A circuit board of 24 × 33 × 0.8 mm, with 1.5 mm corner radii, has to be held on the flat plastic floor of a micro quadcopter whose rotors turn at 15,000 to 24,000 rpm, and this part goes between the two. From the craft's centre, the board's centre lies at (0, 5) mm, and solder joints stand out below it at (9.6, 18.2), (9.6, 13.6) and (−4.1, −9.7) mm and must touch neither this part nor the floor. From the last of them the aerial, a 0.6 mm wire, runs down through a 3 mm hole in the floor. Corner fences on the floor, 2.1 mm high with the top 0.4 mm bevelled, locate the board's edge and leave a bay of 24.5 × 33.5 mm; use is indoors, and 100 are needed a year.

The board must be fixed and spaced off the floor. Double-sided foam tape does both without screws, so I cut the pad from 1 mm sheet with its liners on. How much it damps rotor vibration, at 250 to 400 Hz, is to be tested.

The thickness is bounded from both sides. The joints need room below the board. The two at the corner must be trimmed to less than 1 mm; at the third only the solder must stay that low, and the wire is not cut, as it is the aerial. The fences' upright faces end at 1.7 mm: on 1 mm of foam they still hold 0.7 mm of the board's edge, while on 2 mm the board would sit above them.

The outline follows the board, for the largest bond. One corner is cut away, 4.6 × 10.1 mm, to keep 2.2 mm from the centres of the two joints there. A notch 4.4 mm wide and 4 mm deep in the opposite end clears the third. Inner corners have a 1 mm radius.

The model, in OpenSCAD:

```openscad
// Board pad. Foam tape under the whole board, cut back from the solder joints of pigtail and aerial

$fn = 96;

BOARD_W = 24;
BOARD_L = 33;
BOARD_R = 1.5;
BOARD_Y = 5;
PAD_T = 1;
PAD_R = 1;
PAD_CLEAR = 2.2;
POWER_PADS = [[9.6, 18.2], [9.6, 13.6]];
AERIAL_PAD = [-4.1, -9.7];

// Rectangle with rounded corners, its low corner at the origin
module rounded_rect(size, r) {
    offset(r = r) offset(delta = -r) square(size);
}

module outline() {
    difference() {
        translate([-BOARD_W / 2, BOARD_Y - BOARD_L / 2])
            rounded_rect([BOARD_W, BOARD_L], BOARD_R);
        translate(POWER_PADS[1] - [PAD_CLEAR, PAD_CLEAR])
            rounded_rect([BOARD_W, BOARD_L], PAD_R);
        translate(AERIAL_PAD + [-PAD_CLEAR, PAD_CLEAR - BOARD_L])
            rounded_rect([2 * PAD_CLEAR, BOARD_L], PAD_R);
    }
}

linear_extrude(height = PAD_T) outline();
```
